Fourteen leads, in a bundle about 44 mm across, pass through a fixed steel tube of 50 mm bore in a robot's base joint and twist by 170° each way. At each end of the tube a guide must keep them off the steel edge. The guide sits in a 60 H7 seat in the iron casting; from the seat's floor the tube's end is 7 mm away on one side, and a 56.5 mm hole leads on from the other, 5 mm long at the lower end and about 10 mm at the upper. At the upper end the casting turns about the tube, so the guide must not touch it. It is indoors, and grease may be near. That makes 600 a year.

The leads rub here for the arm's whole life, so I choose acetal: it is slippery, stands grease and needs no lubricant. A bore of 46 mm clears the 44 mm bundle and stands 2 mm inside the tube's bore all round, so the leads ride on plastic. Both mouths are rounded to 4 mm, so the twisting leads never bend over an edge.

A collar 6 mm thick rests on the seat's floor and leaves 1 mm to the tube, enough for the end that turns. It is 60.3 mm across, 0.5% over its seat, because cold loosens it: on 60 mm, acetal shrinks about 0.006 mm more than iron for each degree. With a press of only 0.08 mm, 13 degrees of cooling would free it, and the upper bush would drop onto the tube; 0.3 mm lasts for 50 degrees. Acetal slackens under a steady press, but even half of it covers 25 degrees, which is enough indoors. The bore closes by about 0.3 mm in the seat and still clears the bundle. Beyond the collar a 56 mm sleeve runs 13 mm, through the hole and past its far edge, with a 5 mm wall that just holds the 4 mm radius.

At 600 a year, turning from bar avoids a moulding tool and holds the press fit.

CAD program (build123d, mm):

```python
"""Bell bush."""

from collections import namedtuple
from build123d import *

Tube = namedtuple("Tube", "d bore length flange circle screw pilot seal seal_width")
J1_TUBE = Tube(55, 50, 177, 95, 78, 5, 60, 70, 8)
BELL_BORE = 46
BELL_D = 56
BELL_COLLAR = 6
BELL_LENGTH = 19
BELL_R = 4
BELL_PRESS = 0.3  # of the collar in its seat: acetal shrinks more than iron in the cold


def spun(profile, plane=Plane.XY, blend=0.0):
    """The body of revolution of a profile (radius, height) about the plane's normal; blend rounds its outer corners."""
    with BuildPart() as body:
        with BuildSketch(Plane.XZ) as section:
            Polygon(*profile, align=None)
            if blend:
                fillet([v for v in section.vertices() if v.X > 0], blend)
        revolve(axis=Axis.Z)
    return plane.location * body.part


def stepped(outside, inside=(), edge=0.6):
    """A profile from diameters and the heights between them, with its outer corners chamfered."""
    def run(steps):
        return [(d / 2, z) for low, d, high in zip(steps[::2], steps[1::2], steps[2::2]) for z in (low, high)]
    corners = run(outside) + (run(inside)[::-1] if inside else [(0, outside[-1]), (0, outside[0])])
    profile = []
    for before, corner, after in zip(corners[-1:] + corners, corners, corners[1:] + corners[:1]):
        back, on = Vector(before) - Vector(corner), Vector(after) - Vector(corner)
        size = min(edge, back.length * 0.4, on.length * 0.4)
        profile += [tuple(Vector(corner) + way.normalized() * size)[:2] for way in (back, on)] if corner[0] and size and on.cross(back).Z > 0 else [corner]
    return profile


BELL_STEPS = (-BELL_COLLAR, J1_TUBE.pilot + BELL_PRESS, 0, BELL_D, BELL_LENGTH - BELL_COLLAR), (-BELL_COLLAR, BELL_BORE, BELL_LENGTH - BELL_COLLAR)

with BuildPart() as bush:
    add(spun(stepped(BELL_STEPS[0])))
    Hole(BELL_BORE / 2)
    fillet(bush.edges().filter_by(GeomType.CIRCLE).group_by(SortBy.RADIUS)[0], BELL_R)

result = bush.part
```
